A finger of an underwater mechanical hand needs a yoke that joins it to the palm. The yoke rocks ±15° on a 3 mm pin, between palm lugs 22.8 mm apart, and must stop against the palm at both ends. It turns on two bushes of 4.5 mm outside diameter, whose flanges, 0.75 mm thick, face the lugs. The knuckle's axis crosses 16 mm above that pin, at right angles: a 4 by 32 mm pin carries a link 24 mm wide with a root of 9.5 mm radius, which turns from 10° back to 100° closed. The link's bushes have flanges of 0.75 mm too. Its rope is knotted 7.7 mm from the knuckle's axis, on the side where the pin goes in; with the finger closed the knot stands 70° forward of upright. Below the pin, at 10.5 mm, lies a 10 mm centring spring, 20 mm long; a steel fork 2.5 mm thick must reach it from the yoke. Four rope sheaths end in the yoke, 6.2 mm either side of its middle and 7.5 mm before and behind the knuckle's axis. Their ferrules have 4 mm barrels and 6 mm collars, and push with up to 312 N. Sixty are needed a year.

Two crossed axes, four rope ways and a swept pocket in one small block suit powder-printed PA12, with the pin and bush seats reamed afterwards.

The yoke is 33 mm wide. Its cheeks stand 25.8 mm apart, which leaves the link 0.9 mm a side, and are 3.6 mm thick. The pocket has a radius of 9.9 mm, 0.4 mm more than the link's root.

Sloping flanks underneath land flat on the palm at 15°. A slot of 2.7 mm takes the spring's fork, and the underside is hollowed for the coil at either stop.

The sheaths' collars bear on rings of 6 over 4.1 mm, 15 mm² each: 312 / 15 = 21 MPa at the wearer's full force, with the floor under each barrel to help. Beyond the ferrules the rope holes flare, so that no edge chafes.

The knuckle pin's seat is blind. A slit in the closed cheek lets a punch reach the pin's end, and a 4.2 mm hole in the other cheek gives access to the rope's knot with the finger closed.

CAD program (CadQuery, mm):

```python
"""Finger yoke. About its spread axis, y."""

from math import atan2, cos, degrees, hypot, radians, sin
import cadquery as cq

X, Y, Z = cq.Vector(1, 0, 0), cq.Vector(0, 1, 0), cq.Vector(0, 0, 1)
HALF_W = 12
JOINT_R = 9.5
BACKS = (13, 12, 11)  # from the axis to the back, at the three joints
SIDE_GAP = 0.9
SWING_GAP = 0.4
PIN_D = 3
PIN_SEAT = 2.95
ROOT_PIN, ROOT_FLOOR = (4, 32), 0.5  # a digit's first joint bears both of its closing ropes
BUSH_D = 4.5
ROPE_X = 6.2
ROPE_HOLE = 1.6
ROPE_FLARE = 0.6
FERRULE = (4, 2.7)  # barrel and depth
KNOT_WAY = 4.2
PULLEY_R = 7.5
LUG_TURN = 30
ANCHOR_R = PULLEY_R + 0.2
FINGER = dict(
    base=(-10, 100),  # travel of knuckle
)
YOKE_X, YOKE_Y, KNUCKLE_UP = 16.5, 10.5, 16
YOKE_SLIT = ((11, 13.2), (-2.5, 16), 2, 1.2)  # ends, width and depth of the slit in the closed cheek, at -x, in which a punch reaches the pin
YOKE_FLANK = ((9.3, -3.5), (YOKE_X, 3.6))  # it lands on the palm at the end of the spread
SPREAD = 15
SPRING_D = 10
SPRING_L = 20
SPRING_DOWN = 10.5
FINGER_FORK_T = 2.5
FINGER_FORK_TOP = 3


def turned(point, angle):
    a = radians(angle)
    return point[0] * cos(a) - point[1] * sin(a), point[0] * sin(a) + point[1] * cos(a)


def block(x0, x1, y0, y1, z0, z1):
    return cq.Workplane("XY").box(x1 - x0, y1 - y0, z1 - z0, centered=False).translate((x0, y0, z0))


def hole(start, way, d, depth, lead=0):
    """The tool for a hole, with a lead-in cone at its mouth."""
    start = cq.Vector(start)
    tool = cq.Workplane(obj=cq.Solid.makeCylinder(d / 2, depth, start, way))
    if lead:
        tool = tool.union(cq.Workplane(obj=cq.Solid.makeCone(d / 2 + lead, d / 2, lead, start, way)))
    return tool


def swing_room(radius, first, last):
    """What a link sweeps from its back shoulder at the first angle to its front face at the last, in y, z."""
    return [(0, 0), turned((45, 0), first), turned((45, 45), first), turned((0, 64), (first + last) / 2), turned((-radius, 45), last), turned((-radius, 0), last)]


def anchor(link=0):
    """y, z of a pulley's anchor hole about its pin, with the link at this angle."""
    return turned((0, ANCHOR_R), link - LUG_TURN)


inner, back, top = HALF_W + SIDE_GAP, BACKS[0] + 1, KNUCKLE_UP + 12

right = [*YOKE_FLANK, (YOKE_X, top - 2), (YOKE_X - 2, top)]
part = (
    cq.Workplane("XZ", origin=(0, -YOKE_Y, 0))
    .polyline(right + [(-x, z) for x, z in right[::-1]])
    .close()
    .extrude(-(back + YOKE_Y))
)
part = part.cut(block(-YOKE_X, YOKE_X, YOKE_Y, back, -4, 4.8))
part = part.cut(
    cq.Workplane("YZ", origin=(-YOKE_X, 0, 0))
    .polyline([(-YOKE_Y, top - 5), (5 - YOKE_Y, top), (-YOKE_Y, top)])
    .close()
    .extrude(2 * YOKE_X)
)
part = part.cut(hole((-inner, 0, KNUCKLE_UP), X, 2 * (JOINT_R + SWING_GAP), 2 * inner))
part = part.cut(
    cq.Workplane("YZ", origin=(-inner, 0, KNUCKLE_UP))
    .polyline(swing_room(JOINT_R, *FINGER["base"]))
    .close()
    .extrude(2 * inner)
)
part = part.cut(block(-YOKE_X, YOKE_X, -FINGER_FORK_T / 2 - 0.1, FINGER_FORK_T / 2 + 0.1, -4, FINGER_FORK_TOP))

for side in (-1, 1):  # room for the spring at either stop
    spring = hole((-SPRING_L / 2, 0, -SPRING_DOWN), X, SPRING_D + 0.6, SPRING_L)
    part = part.cut(spring.rotate((0, 0, 0), (0, 1, 0), side * SPREAD))

# the pin comes from +x and stops on the floor
part = part.cut(hole((YOKE_X, 0, KNUCKLE_UP), -X, ROOT_PIN[0] - PIN_D + PIN_SEAT, 2 * YOKE_X - ROOT_FLOOR, 0.3))
(y0, z0), (y1, z1), width, depth = YOKE_SLIT
part = part.cut(
    cq.Workplane("YZ", origin=(-YOKE_X, 0, 0))
    .center((y0 + y1) / 2, (z0 + z1) / 2)
    .slot2D(hypot(y1 - y0, z1 - z0) + width, width, degrees(atan2(z1 - z0, y1 - y0)))
    .extrude(depth)
)

y, z = anchor(FINGER["base"][1])
part = part.cut(hole((0, y, KNUCKLE_UP + z), X, KNOT_WAY, YOKE_X))  # the rope is drawn out and knotted here with the finger closed
part = part.cut(hole((0, -YOKE_Y, 0), Y, BUSH_D, 2 * YOKE_Y, 0.3))
part = part.cut(hole((0, YOKE_Y, 0), -Y, BUSH_D, 1, 0.3))

# the sheaths end in the underside; the ropes run on through holes that flare
bottom = YOKE_FLANK[0][1]
for x in (-ROPE_X, ROPE_X):
    for y in (-PULLEY_R, PULLEY_R):
        part = part.cut(hole((x, y, bottom), Z, FERRULE[0] + 0.1, FERRULE[1]))
        rope_way = cq.Solid.makeCone(
            ROPE_HOLE / 2,
            ROPE_HOLE / 2 + ROPE_FLARE,
            KNUCKLE_UP - FERRULE[1],
            cq.Vector(x, y, bottom + FERRULE[1]),
            Z,
        )
        part = part.cut(cq.Workplane(obj=rope_way))

result = part
```
